A safety laser scanner hangs at each front corner of a driverless truck. Design the piece that carries and shields it: two per truck, 600 a year.

Datum: the vertical centreline of the flat corner face, 93 mm above the floor.

- Scanner: 0.3 kg, with a 60 × 60 mm base 48 mm tall and a 29 mm dome below that must see 270°. Its mounting face points up, 47 mm above the datum. Two M4 threads lie 20 mm each side of its axis, which stands 52 mm out from the corner face.
- Corner face: two 4.5 mm holes at ±24 mm, 30 mm up, with screws coming from inside the truck. A 16 mm cable hole is on the centreline, 20 mm up.

The cable plugs in behind the scanner. Nothing may reach further than 136 mm from the face, where the bumper ends. Expect knocks from trolleys.

The scanner needs a roof to hang from and walls around its base, but nothing around its dome. A box open at the bottom gives both, and at 600 a year it is cheapest cut and folded from one sheet. I use 3 mm DC01, which folds without cracking.

Folding alone does not make the box stand trolley knocks. With its six corner seams open, each wall hangs from its fold alone, and the front one bends for good from about 0.5 kN at its rim; a 100 kg trolley stopped from 0.5 m/s within the 5 mm in front of the scanner pushes with 2.5 kN. So all six seams are welded from the rim to the fold and ground flush. The front wall is then a beam 58 mm long, 44 mm high and 3.04 mm thick, fixed at both ends. At a yield point of 200 MPa it bears 200 × 44 × 3.04² / 4 = 20 N m, and gives way at 8 × 20 / 0.058 = 2.8 kN in its middle. Such a knock may dent the wall, but the trolley stops short of the scanner.

The box is 82 mm wide, 90 mm deep from the face and 50 mm tall. Roof and scanner base together take 51 mm, so the rim ends 1 mm above the dome and hides none of its view. Inside there is 8 mm at each side of the base, 5 mm in front and 19 mm behind for the plug and cable. The two outer corners are cut off by 12 mm, so they offer no sharp edge to a passing leg or trolley.

Two 4.5 mm holes in the roof take the scanner's screws. The back has two 5.4 mm holes for M4 clinch nuts, because the screws come from inside the truck, and the 16 mm cable hole.

The part in CadQuery (millimetres):

```python
"""Scanner hood, drawn upside down: the origin is the middle of the roof's upper face, 50 above the datum and 45 out from the corner face; z points down, y away from the truck."""

from math import pi, tan
import cadquery as cq

T3 = 3.04
CLINCH_HOLE = 5.4  # for self-clinching nuts M4
CLEAR = {3: 3.4, 4: 4.5, 5: 5.5, 6: 6.6, 8: 9, 10: 11, 12: 13.5}
SCANNER_HOOD = (82, 90, 50)
SCANNER_OUT = 52
SCANNER_PLUG = 20
SCANNER_SCREWS, SCANNER_HOLES = [(-24, 30), (24, 30)], [(-20, 0), (20, 0)]
Z = cq.Vector(0, 0, 1)


def bevelled_tray(width, height, depth, t, bevel):
    """A folded box with its floor on z = 0, whose two corners toward y are cut off; the seams between its walls are closed."""
    w, h, bend = width / 2, height / 2, 2 * t + 0.3
    rim = [(w, -h), (w, h - bevel), (w - bevel, h), (bevel - w, h), (-w, h - bevel), (-w, -h)]
    halves = [1, *[tan(pi / 8)] * 4, 1]

    tray = cq.Workplane("XY").polyline(rim).close().offset2D(-bend, "intersection").extrude(t)
    for k, corner in enumerate(rim):
        p, q = cq.Vector(*rim[k - 1]), cq.Vector(*corner)
        a, b = halves[k - 1] * bend, halves[k] * bend
        along, length = (q - p).normalized(), (q - p).Length
        fold = (
            cq.Workplane(cq.Plane(p + along * a, xDir=Z.cross(along), normal=along))
            .moveTo(0, bend)
            .lineTo(0, 2 * t)
            .tangentArcPoint((2 * t, 0), relative=False)
            .lineTo(bend, 0)
            .lineTo(bend, t)
            .lineTo(2 * t, t)
            .tangentArcPoint((t, 2 * t), relative=False)
            .lineTo(t, bend)
            .close()
            .extrude(length - a - b)
        )
        tray = tray.union(fold)

    rim_plane = cq.Workplane("XY", origin=(0, 0, bend))
    inside = rim_plane.polyline(rim).close().offset2D(-t, "intersection").extrude(depth - bend)
    walls = rim_plane.polyline(rim).close().extrude(depth - bend).cut(inside)
    return tray.union(walls)


def make_scanner_hood():
    width, height, depth = SCANNER_HOOD
    roof_holes = (
        cq.Workplane("XY", origin=(0, SCANNER_OUT - height / 2, 0))
        .pushPoints(SCANNER_HOLES)
        .circle(CLEAR[4] / 2)
        .extrude(T3)
    )
    screw_holes = (
        cq.Workplane("XZ")
        .pushPoints([(x, depth - up) for x, up in SCANNER_SCREWS])
        .circle(CLINCH_HOLE / 2)
        .extrude(height)
    )
    plug_hole = cq.Workplane("XZ").center(0, depth - SCANNER_PLUG).circle(16 / 2).extrude(height)
    return (
        bevelled_tray(width, height, depth, T3, 12)  # all six seams, from the rim to the fold, ground flush
        .cut(roof_holes)
        .cut(screw_holes)
        .cut(plug_hole)
    )


result = make_scanner_hood()
```
